This rod comes out of the back of an air cylinder and carries an adjustable stop. Zero is the shoulder that bears on the piston stack; outward is positive.

Inward, it must pass through 36 mm of stack (smallest bore 15 mm) and join the front rod, which has a 15 mm pilot hole from -36 to -49 mm and an M14x1.5 thread from there to -71 mm. The joint is tightened to 50 Nm, 17.9 kN, and something must hold this rod meanwhile.

Outward, it slides in a 20 H7 bush and a 20 mm seal. At full stroke the cap's nose ends at 141 mm. The stop then covers 141 to 237 mm, with its M16x1.5 thread in the last 12 mm and an 8 mm lock nut behind. It must screw 75 mm inward, and lands with 6.1 kN. Annual quantity: 20,000.

Nothing rough may reach the seal, and the stop needs 75 mm of thread travel. So the chromed C45 bar, 20 f7, stays plain to 149 mm, and M16x1.5 runs from 152 to 245 mm, behind a 3 mm relief. With the stop fully in, its thread lies at 150 to 162 mm, so 10 mm stay engaged.

Two flats, 17 mm across, lie from 141 to 149 mm. They hold the rod while the joint is tightened and stay outside the cap at full stroke. A 2 mm cone leads the rod into its seal.

The stud is turned to 14.98 mm for 46.5 mm, which centres the stack and enters the front rod by 10.5 mm. After a 1.5 mm lead-in and a relief of 11.7 mm come 15 mm of M14x1.5. The relief is the weakest section: 17.9 kN on 107 mm² is 166 MPa in tension, and torque adds to that. As the clamp exceeds the 6.1 kN landing, the joint stays closed.

The model, in OpenSCAD:

```openscad
// Rear rod.

$fn = 96;

STROKE = 80;
ADJUSTMENT = 75;
BODY_L = 106 + STROKE;
EDGE = 0.3;  // broken edges
CAP_L = 31;
BOSS_L = 26;
NOSE = CAP_L + BOSS_L;
SPIGOT_L = 6;
BARREL_L = BODY_L - 2 * CAP_L;
BUFFER_L = 4;
PISTON_L = BARREL_L - STROKE - 2 * (SPIGOT_L + BUFFER_L);
SPEAR_FLANGE = 6;
ROD_D = 19.97;
ROD_M = 16;
RELIEF_D = 13.7;
RELIEF_L = 3;
ROD_TIP = 1.2;
CONE_D = 18.5;
CONE_L = 2;
FLATS_AF = 17;
FLAT_ROOT_R = 2;
REAR_FLATS_L = 8;  // two flats that hold the rear rod while the joint is tightened; the stop covers them
CENTRE_D = 4;  // centre hole for the tailstock
CENTRE_ANGLE = 60;
ROD_SEAT = PISTON_L / 2 + SPEAR_FLANGE;
STUD_D = 14.98;
STUD_M = 14;
STUD_RELIEF_D = 11.7;
PILOT_L = 2 * ROD_SEAT + 12;
STUD_END = 2 * ROD_SEAT + 30;
NUT_L = 8;
PAD_L = 5;
STOP_L = 16 + ADJUSTMENT;
REAR_CLEAR = REAR_FLATS_L;  // at full stroke the flats stay outside the boss
BOSS_END = BARREL_L / 2 + NOSE;
REAR_PLAIN = BOSS_END + REAR_CLEAR + STROKE / 2 - ROD_SEAT;
REAR_L = REAR_PLAIN - REAR_CLEAR + PAD_L + STOP_L + NUT_L;

function slope(length, angle) = length * tan(angle);

// Half section of a round piece, from [diameter, z] corners.
module section(corners) {
    polygon([for (c = corners) [c[0] / 2, c[1]]]);
}

// Half section of a groove or plain ring.
module band(inner, outer, span) {
    section([[inner, span[0]], [outer, span[0]], [outer, span[1]], [inner, span[1]]]);
}

// What a flat takes away beyond x = 0, down to z = -length, where it runs out in a radius.
module spanner_flat(length) {
    rotate([90, 0, 0])
        linear_extrude(height = 4 * length, center = true)
            offset(r = FLAT_ROOT_R) offset(delta = -FLAT_ROOT_R)
                translate([0, -length]) square([length, 2 * length]);
}

// Outline from the thread's tip to the end of the cone that leads the rod into its seal.
function rod_end(shoulder, tip) = [
    [ROD_M - 2 * ROD_TIP, tip], [ROD_M, tip - ROD_TIP], [ROD_M, shoulder],
    [CONE_D, shoulder], [ROD_D, shoulder - CONE_L]
];

CENTRE_L = slope(CENTRE_D / 2, 90 - CENTRE_ANGLE / 2);
STUD = [
    [ROD_D, EDGE], [ROD_D - 2 * EDGE, 0], [STUD_D, 0],
    [STUD_D, 1.5 - PILOT_L], [STUD_M, -PILOT_L],
    [STUD_M, 1 - STUD_END], [STUD_M - 2, -STUD_END]
];

difference() {
    rotate_extrude()
        difference() {
            section(concat(
                [[0, REAR_L - CENTRE_L], [CENTRE_D, REAR_L]],
                rod_end(REAR_PLAIN, REAR_L),
                STUD,
                [[0, -STUD_END]]
            ));
            band(RELIEF_D, ROD_D, [REAR_PLAIN, REAR_PLAIN + RELIEF_L]);
            band(STUD_RELIEF_D, ROD_D, [-PILOT_L - RELIEF_L, -PILOT_L]);
        }
    for (a = [0, 180])
        rotate(a) translate([FLATS_AF / 2, 0, REAR_PLAIN]) spanner_flat(REAR_FLATS_L);
}
```
